The swing joint of a robot arm is driven by a motor standing 130 mm beside the axis. This gear sits on the axis, on the hollow input of a reducer, and must turn at exactly a quarter of the motor's speed. A colleague will cut the motor's pinion to match your teeth. The input ends in a flange of 130 mm with an 86 mm spigot, 4 mm high, and six M8 threads on a 105 mm circle. Cables pass through its 74 mm bore. The grease-filled room round the gear is 280 mm across, and 37 mm high from the flange's face, screw heads included. The motor peaks at 43 N m and runs at up to 2,900 rpm, in both directions, over two shifts. One gear per arm, 300 a year.

Centre distance and ratio almost choose the teeth. At module 2 the two gears share 2 × 130 / 2 = 130 teeth, which divide exactly into 26 and 104. Module 2.5 would give 104 to share, and no whole-number split at 4:1.

The peak is 43 × 4 = 172 N m here, or 1,650 N at the 104 mm pitch radius. On a 24 mm face the root stress is about 80 MPa, modest for case-hardened 16MnCr5. The hard case is there for wear, since the joint reverses all day. The teeth are thinned by 0.12 mm for running clearance.

The gear is a plain ring, turned, hobbed and hardened. Its 86 mm bore is ground afterwards, because it centres the gear on the spigot. Six M8 screws go straight through; their friction alone carries the torque. Gear and heads together are 32 mm high, and the 212 mm tip diameter leaves 34 mm all round.

CAD program (FreeCAD, mm):

```python
"""J1 centre gear."""

import FreeCAD as App
import Part
from FreeCAD import Vector
import math

J1_M, J1_TEETH, J1_GEAR_W = 2, (26, 104), 24
J1_HUB = (130, 86, 105, 8, 74)  # on the hollow input: flange, spigot, bolt circle, thread, bore
BACKLASH = 0.12  # taken off each tooth
CLEARANCE = {3: 3.4, 4: 4.5, 5: 5.5, 6: 6.6, 8: 9, 10: 11, 12: 13.5, 16: 17.5, 20: 22}


def ring(pcd, n, start=0.0):
    return [(pcd / 2 * math.cos(a), pcd / 2 * math.sin(a)) for a in (math.radians(start + 360 * k / n) for k in range(n))]


def teeth(module, count, z0, z1, thinned=BACKLASH):
    """Involute teeth of 20 degrees, one of them on +X."""
    pitch, pressure = module * count / 2, math.radians(20)
    base, root, tip = pitch * math.cos(pressure), pitch - 1.25 * module, pitch + module
    involute = lambda a: math.tan(a) - a
    half = lambda r: (math.pi * module / 2 - thinned) / (2 * pitch) + involute(pressure) - involute(math.acos(min(base / r, 1)))
    start = max(base, root + 0.35 * module)
    foot = min(half(root) + (0.2 + 5 / count) * module / root, 0.95 * math.pi / count)
    knee = (root + 0.15 * module, half(root + 0.15 * module) + 3.3 / count * module / root)
    middle = (start + tip) / 2
    edges = []
    for k in range(count):
        at = lambda r, a: Vector(r * math.cos(2 * math.pi * k / count + a), r * math.sin(2 * math.pi * k / count + a), z0)
        arcs = [
            (at(root, -foot), at(knee[0], -knee[1]), at(start, -half(start))),
            (at(start, -half(start)), at(middle, -half(middle)), at(tip, -half(tip))),
            (at(tip, -half(tip)), at(tip, 0), at(tip, half(tip))),
            (at(tip, half(tip)), at(middle, half(middle)), at(start, half(start))),
            (at(start, half(start)), at(knee[0], knee[1]), at(root, foot)),
            (at(root, foot), at(root, math.pi / count), at(root, 2 * math.pi / count - foot)),
        ]
        edges += [Part.Arc(*points).toShape() for points in arcs]
    return Part.Face(Part.Wire(edges)).extrude(Vector(0, 0, z1 - z0))


def gear_screws(hub, width):
    return [Part.makeCylinder(CLEARANCE[hub[3]] / 2, width + 1, Vector(x, y, -0.5)) for x, y in ring(hub[2], 6)]


def centre_gear(module, count, width, hub):
    bore = Part.makeCylinder(hub[1] / 2, width + 1, Vector(0, 0, -0.5))
    return teeth(module, count, 0, width).cut([bore] + gear_screws(hub, width))


result = centre_gear(J1_M, J1_TEETH[1], J1_GEAR_W, J1_HUB)
Part.show(result)
```
